- Front end piece of a servo motor: bolts it to the machine and carries the front bearing. 3,000 a year.
- Datum: mounting face z = 0, shaft toward +z, y up.
- Machine: 110 H7 bore, pilot 3.5 high; four M8 screws on a 130 circle at 45°.
- Housing: 114 square, meets it at z = −12; bore 98, 21 deep, sealed by a 2 mm O-ring.
- Four M5 bolts from behind reach z = −5 at (33.5, 46), (−46, 33.5), (−33.5, −46), (46, −33.5); 3 mm dowel at (−33.5, 46).
- Steel bearing sleeve 63.13 × 19, front end at z = −12; the bearing's 55 mm outer ring stops there too.
- Shaft seal 47 × 7, front at z = −2; a hub turns at z = 0.
- Winding starts at z = −33.
- Loads: 827 N radial at the bearing, 270 N rearward, 36 N m; 100 K warming.
- Hosed down.

The piece joins a flat plate, two registers and a bearing hub, so a die casting in A380 gets close to shape. Turning then finishes pilot, faces, spigot and seats.

The plate is 12 mm thick at the joint. Between seal boss and pilot the face is recessed 8 mm, which leaves a web of about 4.6 mm, and six 3 mm ribs behind it tie the hub to the spigot. The hub is 72 mm across, 4.5 mm of wall round the sleeve, and ends at z = −31, clear of the winding.

The seat is 63 JS7, so the sleeve goes in about 0.13 mm tight. At 100 K the aluminium outgrows it by 11×10⁻⁶ × 63 × 100 = 0.07 mm, and it still grips. The seal boss stands 2 mm back, clear of the hub.

The spigot is 8 mm long. Its groove leaves the 2 mm O-ring 1.6 mm of height, a 20% squeeze. The M5 threads are 8.4 mm deep for 7 mm of bolt.

The model, in CadQuery:

```python
"""Front flange."""

from math import radians, tan
import cadquery as cq

SQUARE, CORNER_R = 115, 10
HALF = SQUARE / 2
FLANGE_T = 12
LEAD_IN = 0.5
PITCH = {3: 0.5, 4: 0.7, 5: 0.8, 8: 1.25}
POINT_ANGLE = 140  # carbide drills
STOCK = 0.6
DRAFT_OUT, DRAFT_IN = 1.5, 3
CAST_R = 1
PILOT_D, PILOT_H = 110, 3.5
MOUNT_PCD, MOUNT_HOLE_D = 130, 9
RECESS_D, RECESS_DEPTH, SEAL_BOSS_D = 103, 8, 56
SEAL_AT = -2  # seal and boss stand back from the shaft's shoulder, so that a hub runs clear of them
FACE_POCKET, FACE_POCKET_DEPTH = [(52.2, 22.5, 1.2), (54.8, 22.5, 1.2), (54.8, 39, 1.5)], 7.5  # two at each corner keep the walls even
POCKET_TIP, TIE_POCKET_TIP, TIE_CORE_D, TIE_CORE_L = (47.3, 39, 1.5), (49.3, 39, 1.5), 3.7, 9  # a pocket keeps clear of the tie bolt's cored hole
BACK_POCKET_R, BACK_POCKET_L, BACK_POCKET_W, BACK_POCKET_DEPTH = 54.3, 9, 4.5, 5
FRONT_HUB_D, FLANGE_RIBS, FLANGE_RIB_H, RIB_T = 72, 6, 5, 3
FRONT_BORE = 98
TIE_XY = (33.5, 46)
TIE_D = 5
TIE_THREAD = 8.4
DOWEL_XY = (-TIE_XY[0], TIE_XY[1])
DOWEL_D = 3
DOWEL_IN = 4
SPIGOT_L, SPIGOT_WALL, SPIGOT_PLAY = 8, 4.5, 0.03
O_GROOVE_W = 2.7
O_GROOVE_DEPTH = 1.6
O_GROOVE_FROM = 2.5
FRONT_BEARING_AT = -12
FRONT_SLEEVE_D = 63
FRONT_SLEEVE_L = 19
SEAL_D = 47
SEAL_W = 7
FRONT_THROAT_D, FRONT_RELIEF_D, FRONT_RELIEF_DEPTH = 43, 50, 1
TIE_PLACES = [(TIE_XY[0], TIE_XY[1]), (-TIE_XY[1], TIE_XY[0]), (-TIE_XY[0], -TIE_XY[1]), (TIE_XY[1], -TIE_XY[0])]
FRONT_HUB_END = FRONT_BEARING_AT - FRONT_SLEEVE_L


def slope(length, degrees):
    return length * tan(radians(degrees))


def outline(corners):
    """A sketch through corners (u, v) or (u, v, radius)."""
    sketch = cq.Sketch().polygon([c[:2] for c in corners + corners[:1]])
    for u, v, *radius in corners:
        if radius:
            sketch = sketch.vertices(cq.NearestToPointSelector((u, v, 0))).fillet(radius[0]).reset()
    return sketch


def turned(corners):
    """A round piece from half its section: corners (radius, z)."""
    return cq.Workplane("XZ").placeSketch(outline(corners)).revolve(360, (0, 0, 0), (0, 1, 0))


def ring(piece, count, start=0):
    """Copies of a piece, turned about the Z axis."""
    copies = cq.Workplane("XY")
    for i in range(count):
        copies = copies.add(piece.rotate((0, 0, 0), (0, 0, 1), start + i * 360 / count))
    return copies


def drilled_depth(d, thread):
    """Depth of the full diameter under a blind thread."""
    return thread + 2 * PITCH[d]


def blind_hole(d, depth, thread_d=0, thread=0):
    """A drilled hole with its point, from z = 0 upward, and its thread at the major diameter."""
    mouth = [(thread_d / 2, 0), (thread_d / 2, thread), (d / 2, thread)] if thread else [(d / 2, 0)]
    return turned([(0, 0), *mouth, (d / 2, depth), (0, depth + slope(d / 2, 90 - POINT_ANGLE / 2))])


def tapped_hole(d, thread):
    return blind_hole(d - PITCH[d], drilled_depth(d, thread), d, thread)


def spigot_corners(bore, face, way):
    """A spigot with its O-ring groove and lead-in, from the joint face outward."""
    r, groove = (bore - SPIGOT_PLAY) / 2, bore / 2 - O_GROOVE_DEPTH
    steps = [(r, 0), (r, O_GROOVE_FROM), (groove, O_GROOVE_FROM), (groove, O_GROOVE_FROM + O_GROOVE_W), (r, O_GROOVE_FROM + O_GROOVE_W), (r, SPIGOT_L - LEAD_IN), (r - LEAD_IN, SPIGOT_L)]
    return [(x, face + way * z) for x, z in steps]


def rib_section(height, angle):
    """The section of a rib, with a fillet at each foot."""
    half = [(RIB_T + 2, -1), (RIB_T + 2, 0), (RIB_T / 2 + slope(height, angle), 0, CAST_R), (RIB_T / 2, height, CAST_R)]
    return outline(half + [(-u, v, *r) for u, v, *r in reversed(half)])


def face_pocket(tip):
    return (
        cq.Workplane(cq.Plane(origin=(0, 0, STOCK), xDir=(1, 0, 0), normal=(0, 0, -1)))
        .placeSketch(outline([*FACE_POCKET, tip]))
        .extrude(FACE_POCKET_DEPTH, taper=DRAFT_IN + 0.5)
        .faces("<Z").edges().fillet(0.6)
    )


def flange_casting():
    front, back, top, web = STOCK, -FLANGE_T - STOCK, PILOT_H + STOCK, -RECESS_DEPTH
    spigot_end, hub_end = -FLANGE_T - SPIGOT_L - STOCK, FRONT_HUB_END - STOCK
    pilot, spigot, inside = PILOT_D / 2 + STOCK, FRONT_BORE / 2 + STOCK, FRONT_BORE / 2 - SPIGOT_WALL
    hub, seat, seal, throat = FRONT_HUB_D / 2, FRONT_SLEEVE_D / 2 - STOCK / 2, SEAL_D / 2 - STOCK / 2, FRONT_THROAT_D / 2 - STOCK
    boss, seal_floor, seat_floor = SEAL_AT + STOCK, SEAL_AT + STOCK - SEAL_W, FRONT_BEARING_AT - STOCK
    section = [
        (throat, seal_floor), (seal - slope(SEAL_W, DRAFT_IN), seal_floor, CAST_R), (seal, boss),  # seal bore
        (SEAL_BOSS_D / 2, boss), (SEAL_BOSS_D / 2 + slope(boss - web, 5), web, 2 * CAST_R),  # face recess
        (RECESS_D / 2 - slope(top - web, DRAFT_IN), web, 1.5 * CAST_R), (RECESS_D / 2, top),
        (pilot - slope(PILOT_H, DRAFT_IN), top), (pilot, front, CAST_R), (HALF - 0.5, front),  # pilot
        (HALF - 0.5, back), (spigot + slope(SPIGOT_L, 2), back, CAST_R), (spigot, spigot_end),  # spigot
        (inside + slope(SPIGOT_L, DRAFT_IN + 0.5), spigot_end), (inside, back, CAST_R),
        (hub + slope(back - hub_end, 2), back, 2 * CAST_R), (hub, hub_end),  # hub
        (seat, hub_end), (seat - slope(FRONT_SLEEVE_L, 2.2), seat_floor, CAST_R),  # sleeve seat
        (throat + slope(seal_floor - seat_floor, DRAFT_IN + 1), seat_floor)]
    rib = (
        cq.Workplane(cq.Plane(origin=(hub - 1, 0, back), xDir=(0, -1, 0), normal=(1, 0, 0)))
        .placeSketch(rib_section(FLANGE_RIB_H, DRAFT_IN))
        .extrude(inside - hub + 2.5)
    )
    back_pocket = (
        cq.Workplane("XY", origin=(BACK_POCKET_R, 0, back))
        .placeSketch(cq.Sketch().rect(BACK_POCKET_W, BACK_POCKET_L).vertices().fillet(2))
        .extrude(BACK_POCKET_DEPTH, taper=5)
        .faces(">Z").edges().fillet(0.6)
    )
    casting = (
        cq.Workplane("XY", origin=(0, 0, back))
        .placeSketch(cq.Sketch().rect(SQUARE, SQUARE).vertices().fillet(CORNER_R))
        .extrude(front - back, taper=DRAFT_OUT)
        .cut(cq.Workplane("XY").cylinder(4 * FLANGE_T, HALF - 0.7))
        .union(turned(section))
    )
    # ribs between hub and spigot, pockets, and the cored holes
    casting = (
        casting.union(ring(rib, FLANGE_RIBS))
        .cut(ring(face_pocket(TIE_POCKET_TIP), 4))
        .cut(ring(face_pocket(POCKET_TIP).mirror("XZ"), 4))
        .cut(ring(back_pocket, 4, 45))
    )
    mouth = (MOUNT_HOLE_D - STOCK) / 2
    mount_core = cq.Solid.makeCone(mouth - slope(front - back, 2.7), mouth, front - back, cq.Vector(MOUNT_PCD / 2, 0, back))
    casting = casting.cut(ring(cq.Workplane(obj=mount_core), 4, 45))
    for x, y in TIE_PLACES:
        casting = casting.cut(cq.Solid.makeCone(TIE_CORE_D / 2, TIE_CORE_D / 2 - slope(TIE_CORE_L, DRAFT_IN + 0.5), TIE_CORE_L, cq.Vector(x, y, back)))
    return casting


def flange_front_cuts():
    """What the lathe leaves on the front: mounting face and pilot; seal bore."""
    pilot, seal = PILOT_D / 2, SEAL_D / 2
    outside = [(pilot - LEAD_IN, PILOT_H), (pilot, PILOT_H - LEAD_IN), (pilot, 0)]
    inside = [(seal + LEAD_IN, SEAL_AT), (seal, SEAL_AT - LEAD_IN), (seal, SEAL_AT - SEAL_W)]
    return outside, inside


def flange_bore_cut():
    seat = FRONT_SLEEVE_D / 2
    relief = FRONT_BEARING_AT + FRONT_RELIEF_DEPTH
    return [(seat + LEAD_IN, FRONT_HUB_END), (seat, FRONT_HUB_END + LEAD_IN), (seat, FRONT_BEARING_AT), (FRONT_RELIEF_D / 2, FRONT_BEARING_AT),
            (FRONT_RELIEF_D / 2, relief), (FRONT_THROAT_D / 2, relief), (FRONT_THROAT_D / 2, SEAL_AT - SEAL_W + 1)]


outside, inside = flange_front_cuts()
recess, pocket = (RECESS_D + SEAL_BOSS_D) / 4, (FRONT_HUB_D + FRONT_BORE) / 4
spigot_end, above, below = -FLANGE_T - SPIGOT_L, 2 * PILOT_H, FRONT_HUB_END - 2
flange = flange_casting()
# pilot, mounting face and seal bore
flange = flange.cut(turned([(recess, above), (recess, PILOT_H), *outside, (SQUARE, 0), (SQUARE, above)]))
flange = flange.cut(turned([(0, above), (recess, above), (recess, SEAL_AT), *inside, (0, SEAL_AT - SEAL_W)]))
# joint face, spigot and sleeve seat
flange = flange.cut(turned([(SQUARE, -FLANGE_T), *spigot_corners(FRONT_BORE, -FLANGE_T, -1), (pocket, spigot_end), (pocket, below), (SQUARE, below)]))
flange = flange.cut(turned([(0, below), (pocket, below), (pocket, FRONT_HUB_END), *flange_bore_cut(), (0, SEAL_AT - SEAL_W + 1)]))
flange = flange.cut(cq.Workplane("XY").polarArray(MOUNT_PCD / 2, 45, 360, 4).circle(MOUNT_HOLE_D / 2).extrude(2 * FLANGE_T, both=True))
for x, y in TIE_PLACES:
    flange = flange.cut(tapped_hole(TIE_D, TIE_THREAD).translate((x, y, -FLANGE_T)))
flange = flange.cut(blind_hole(DOWEL_D, DOWEL_IN + 1).translate((*DOWEL_XY, -FLANGE_T)))

result = flange
```
